At the foot of a sideboard's front frame, one member joins two posts, carries two door mullions and holds the front of the cupboard's floor. Heights are from the ground and sideways positions from the middle. The posts' inner faces are at 590 mm, with 8 x 30 mm dowels at heights 49 and 75 and a screw at 62. The mullions stand at height 108, centred at 205 mm, each on two dowels 26 mm apart and a slanting screw. The floor board, 18 mm thick and level with height 108, meets the rear with dowels at 0 and 450 mm and screws rising forward at 15 degrees at 300 mm. A 16 mm plinth covers the front to height 88; it takes screws at height 52, at 180 and 520 mm, and its arched lower edge rises to 31 mm. Up to 500 N comes down through the mullions. 6,000 are made yearly, for indoor use.

Only the top 20 mm shows above the plinth, but a strip that low has no room for the post dowels or the plinth's screws. I make the rail 72 mm high. Its lower edge is then 36 mm above the ground, about 5 mm above the plinth's arch, so it stays out of sight.

The end pockets open to the rear at height 62, which is 28 mm below the floor board's underside, so a screwdriver can get in beneath it.

The rail is pine, 18 mm thick, 1180 mm long, grain lengthwise. Holes for the floor board's dowels go 12 mm into the rear face and leave 6 mm in front. Pilot holes for the floor's and mullions' screws follow their 15 degree slant.

The plinth's screws pass right through from countersinks behind, so none shows. The piece is sawn, bored in jigs and finished in grey wax.

The model, in CadQuery:

```python
"""Bottom rail. The origin is the middle of the rail, 72 mm above the ground; the front looks toward -Y."""

import math
import cadquery as cq

WIDTH = 1320
OVERHANG = 20
T, EASE = 18, 1.5  # thickness of frame, doors, sides and shelf; radius of their long edges
CASE_W = WIDTH - 2 * OVERHANG
UPRIGHT = 50
RAIL = 52
SILL_Z = 108
BOTTOM_RAIL = 72  # reaches down behind the plinth
RAIL_L = CASE_W - 2 * UPRIGHT
DOOR_OPENING_W = (RAIL_L - 2 * UPRIGHT) / 3
BOTTOM_RAIL_Z = SILL_Z - BOTTOM_RAIL / 2
DOOR_X = DOOR_OPENING_W + UPRIGHT
MULLION_X = DOOR_X / 2
BASE_Z = SILL_Z - T / 2  # flush with the sill
DOWEL_D = 8
DOWEL_PITCH = 26
DOWEL_BORE = 16
FACE_BORE = 12
SHORT_SCREW = 30
CLEAR_D, SINK_D, ACCESS_D, PILOT_D, DRILL_POINT = 4.5, 8, 10, 2.8, 118
POCKET_SLOPE, POCKET_BITE, POCKET_L = 15, 15, 56  # slanting screws draw the case's joints tight from behind and below
BASE_DOWEL_X = (-450, 0, 450)
BASE_SCREW_X = (-300, 300)
PLINTH_SCREW_X = (-520, -180, 180, 520)
PLINTH_SCREW_Z = 52
FRONT = (0, -1, 0)
REAR = (0, 1, 0)
DOWN = (0, 0, -1)
UP = (0, 0, 1)
BOTH = (-1, 1)


def pair(pitch, middle=0):
    return middle - pitch / 2, middle + pitch / 2


def bores(body, points, out, d, depth):
    """Holes in the face that looks toward out."""
    for p in points:
        body = body.cut(
            cq.Workplane(cq.Plane(p, normal=out)).workplane(offset=d / 2).circle(d / 2).extrude(-depth - d / 2)
        )
    return body


def pocket_way(toward, face):
    """The way out of a pocket that opens in face, for a screw that runs toward the mate."""
    slope = math.radians(POCKET_SLOPE)
    return cq.Vector(face) * math.sin(slope) - cq.Vector(toward) * math.cos(slope)


def pocket(point, toward, face):
    """The point lies on the joint, in the middle of the board's thickness."""
    out = pocket_way(toward, face)
    across = cq.Vector(toward).cross(cq.Vector(face))
    head = SHORT_SCREW - POCKET_BITE
    shoulder = head + (ACCESS_D - SINK_D) / 2 / math.tan(math.radians(DRILL_POINT / 2))
    return (
        cq.Workplane(cq.Plane(point, xDir=across, normal=across.cross(out)))
        .polyline([
            (0, -POCKET_BITE),
            (CLEAR_D / 2, -POCKET_BITE),
            (CLEAR_D / 2, head - (SINK_D - CLEAR_D) / 2),
            (SINK_D / 2, head),
            (ACCESS_D / 2, shoulder),
            (ACCESS_D / 2, POCKET_L),
            (0, POCKET_L),
        ])
        .close()
        .revolve(360, (0, 0), (0, 1))
    )


def pocket_pilots(body, points, toward, face):
    return bores(body, points, pocket_way(toward, face), PILOT_D, POCKET_BITE + 0.5)


rail = cq.Workplane("XY").box(RAIL_L, T, BOTTOM_RAIL).edges("|X").fillet(EASE)

joint = (RAIL - BOTTOM_RAIL) / 2
for s in BOTH:
    rail = bores(rail, [(s * RAIL_L / 2, 0, z) for z in pair(DOWEL_PITCH, joint)], (s, 0, 0), DOWEL_D, DOWEL_BORE)
    rail = rail.cut(pocket((s * RAIL_L / 2, 0, joint), (s, 0, 0), REAR))

rail = bores(rail, [(x, 0, BOTTOM_RAIL / 2) for s in BOTH for x in pair(DOWEL_PITCH, s * MULLION_X)], UP, DOWEL_D, DOWEL_BORE)
rail = bores(rail, [(x, T / 2, BASE_Z - BOTTOM_RAIL_Z) for x in BASE_DOWEL_X], REAR, DOWEL_D, FACE_BORE)
rail = pocket_pilots(rail, [(s * MULLION_X, 0, BOTTOM_RAIL / 2) for s in BOTH], DOWN, REAR)
rail = pocket_pilots(rail, [(x, T / 2, BASE_Z - BOTTOM_RAIL_Z) for x in BASE_SCREW_X], FRONT, DOWN)

plinth_screws = cq.Plane((0, T / 2, PLINTH_SCREW_Z - BOTTOM_RAIL_Z), xDir=(1, 0, 0), normal=REAR)
rail = (
    rail.copyWorkplane(cq.Workplane(plinth_screws))
    .pushPoints([(x, 0) for x in PLINTH_SCREW_X])
    .cskHole(CLEAR_D, SINK_D, 90, T)
)

result = rail
```
